This plate carries a whole wearable two-armed robot; two a year, worn indoors, as light as possible. Datum: a point on the plate's centre line, x to the wearer's left, z up, mm.

Behind it:
- arm beam, M5: (±108, 26), (±108, −12)
- head mast, M5: four, 30 apart, from (−92.7, 137.5) falling 30° toward +x
- computer, M4: 75 square about (66, 107)
- converter, M4: (−114, 72), (−50, 72)
- circuit board, M3: (±40.5, −59), (±78.5, −59), (±92, −36)
- its cover, M4: (±115, −46), (±115, −34)
- battery, M4: (±112, −164), (±112, −134), (±28, −98)

Wearer's side, M4:
- pad: (±112, 52), (±52, −100)
- shoulder straps: (±76.2, 145.3), (±81.4, 160.4)
- lower straps: (±150, −44), (±150, −28)
- belt: (±86, −72), (±86, −88)

The arms bend it with 30 N m about x.

Every neighbour lies flat on it, so the plate is laser-cut from 4 mm 5052 without a bend. Beam, mast and computer get clearance holes. The other holes are tapped, which spares nuts behind the pad; M4 has over five turns in 4 mm.

The body is 260 × 380 mm with 12 mm corners. Only the lower straps need more width, so two ears widen it to 332 mm over a height of 40.

Five windows save about 0.16 kg. The arms' load is worst through the middle one, level with the upper beam holes: 260 − 70 − 11 = 179 mm of plate is left, and 30,000 / (179 × 4² / 6) = 63 MPa, a third of yield.

One flaw remains: the computer's hole at (28.5, 144.5) breaks into the corner of the top window. Its screw still bears on most of the rim, but that window should be made smaller.

CAD program (build123d, mm):

```python
"""Back plate."""

import math
from build123d import *

SIDES = (-1, 1)
X, Y, Z = Vector(1, 0, 0), Vector(0, 1, 0), Vector(0, 0, 1)
CLEAR = {2: 2.2, 2.5: 2.7, 3: 3.4, 4: 4.5, 5: 5.5}
SHEET = 2


def sin(degrees):
    return math.sin(math.radians(degrees))


def cos(degrees):
    return math.cos(math.radians(degrees))


def both(spots):
    """Spots and their mirror images across the second coordinate's zero."""
    return [(a, side * b) for a, b in spots for side in SIDES]


BEAM_ABOVE = 7
MAST_X = -272
POST_X = 108
POST_SCREW = 19
PACK_HALF, PACK_BOTTOM, PACK_TOP, PACK_T = 130, -180, 200, 4
PACK_EAR_X, PACK_EAR_Z = 166, (-56, -16)  # for the lower straps
PACK_WINDOWS = [((66, 107), (52, 52)), ((0, 166), (60, 44)), ((-47, -145), (76, 40)), ((47, -145), (76, 40)), ((40, 25), (70, 50))]
COMPUTER_AT = (66, 107)
VESA = 75
CONVERTER_AT = (-82, 72)
CONVERTER_EARS = 64
CONTROL_AT = (0, -55)
BATTERY = (190, 64, 46)
BATTERY_Z = -176
FOAM_GAP = 2
CLAMP_Z = BATTERY_Z + BATTERY[1] + FOAM_GAP
SHIELD_HALF = 103
SHIELD_Z = (-53, -27)
COMPUTER_HOLES = [(COMPUTER_AT[0] + a * VESA / 2, COMPUTER_AT[1] + b * VESA / 2) for a in SIDES for b in SIDES]
CONVERTER_HOLES = [(CONVERTER_AT[0] + a * CONVERTER_EARS / 2, CONVERTER_AT[1]) for a in SIDES]
BOARD_HOLES = [(a * x, z) for a in SIDES for x, z in ((40.5, -4), (78.5, -4), (92, 19))]  # all below the beam, where a driver reaches them
CONTROL_HOLES = [(CONTROL_AT[0] + x, CONTROL_AT[1] + z) for x, z in BOARD_HOLES]
TRAY_HALF = BATTERY[0] / 2 + FOAM_GAP + SHEET
TRAY_HOLES = [(a * (TRAY_HALF + 13), BATTERY_Z + z) for a in SIDES for z in (12, 42)]
CLAMP_HOLES = [(a * 28, CLAMP_Z + 12) for a in SIDES]
SHIELD_HOLES = [(a * (SHIELD_HALF + 12), z) for a in SIDES for z in (SHIELD_Z[0] + 7, SHIELD_Z[1] - 7)]
POST_HOLES = [(a * POST_X, BEAM_ABOVE + b * POST_SCREW) for a in SIDES for b in SIDES]
MAST_SLOPE = 30
MAST_KNEE = 241
MAST_LONG = 310


def on_mast(run, across=0):
    """A spot (x, z) of the mast's sloping web, from the knee."""
    return (MAST_X + run * cos(MAST_SLOPE) + across * sin(MAST_SLOPE), MAST_KNEE - run * sin(MAST_SLOPE) + across * cos(MAST_SLOPE))


MAST_HOLES = [on_mast(run) for run in range(207, MAST_LONG, 30)]
PAD_HOLES = [(a * x, z) for a in SIDES for x, z in ((112, 52), (52, -100))]
STRAP_T, STRAP_ROOT, STRAP_SPLAY = 5, (84, 168), 19
WEB_T = 1.5
STRAP_PITCH = 16
CLAMPED = 32
STRAP_HOLES, BELT_HOLES = [(CLAMPED / 2 + a * STRAP_PITCH / 2, 0) for a in SIDES], both([(CLAMPED / 2, STRAP_PITCH / 2)])
LOWER_ROOT = (150, -52)
BELT_ROOT = (70, -80)
ON_PLATE = -PACK_T - WEB_T / 2


def at(origin, z=Z, x=None):
    return Plane(origin, x_dir=x, z_dir=z).location


def spot(place, *point):
    return tuple((place * Pos(*point)).position)


STRAP_SEAT = {side: at((side * STRAP_ROOT[0], -PACK_T - WEB_T - STRAP_T / 2, STRAP_ROOT[1]), -Y, (side * sin(STRAP_SPLAY), 0, cos(STRAP_SPLAY))) for side in SIDES}
WEBBING_SEAT = {side: STRAP_SEAT[side] * Pos(-CLAMPED, 0, -(STRAP_T + WEB_T) / 2) for side in SIDES}
LOWER_SEAT = {side: at((side * LOWER_ROOT[0], ON_PLATE, LOWER_ROOT[1]), -Y, Z) for side in SIDES}
BELT_SEAT = {side: at((side * BELT_ROOT[0], ON_PLATE, BELT_ROOT[1]), -Y, X * side) for side in SIDES}
ROOTS = [(seats[side], spots) for side in SIDES for seats, spots in ((WEBBING_SEAT, STRAP_HOLES), (LOWER_SEAT, STRAP_HOLES), (BELT_SEAT, BELT_HOLES))]
STRAP_BOLTS = [spot(place, *hole, 0)[::2] for place, spots in ROOTS for hole in spots]


def holes(spots, d):
    with Locations(*spots):
        Circle(d / 2, mode=Mode.SUBTRACT)


def rectangle(x0, x1, y0, y1, mode=Mode.ADD):
    with Locations(((x0 + x1) / 2, (y0 + y1) / 2)):
        Rectangle(abs(x1 - x0), abs(y1 - y0), mode=mode)


with BuildPart() as plate:
    with BuildSketch(Plane.XZ) as face:
        rectangle(-PACK_HALF, PACK_HALF, PACK_BOTTOM, PACK_TOP)
        fillet(face.vertices(), 12)
        with Locations((0, sum(PACK_EAR_Z) / 2)):
            RectangleRounded(2 * PACK_EAR_X, PACK_EAR_Z[1] - PACK_EAR_Z[0], 6)
        for centre, size in PACK_WINDOWS:
            with Locations(centre):
                RectangleRounded(*size, 6, mode=Mode.SUBTRACT)
        holes(MAST_HOLES + POST_HOLES, CLEAR[5])
        holes(COMPUTER_HOLES, CLEAR[4])
        holes(CONVERTER_HOLES + TRAY_HOLES + CLAMP_HOLES + SHIELD_HOLES + PAD_HOLES + STRAP_BOLTS, 4)
        holes(CONTROL_HOLES, 3)
    extrude(amount=PACK_T)

result = plate.part
```
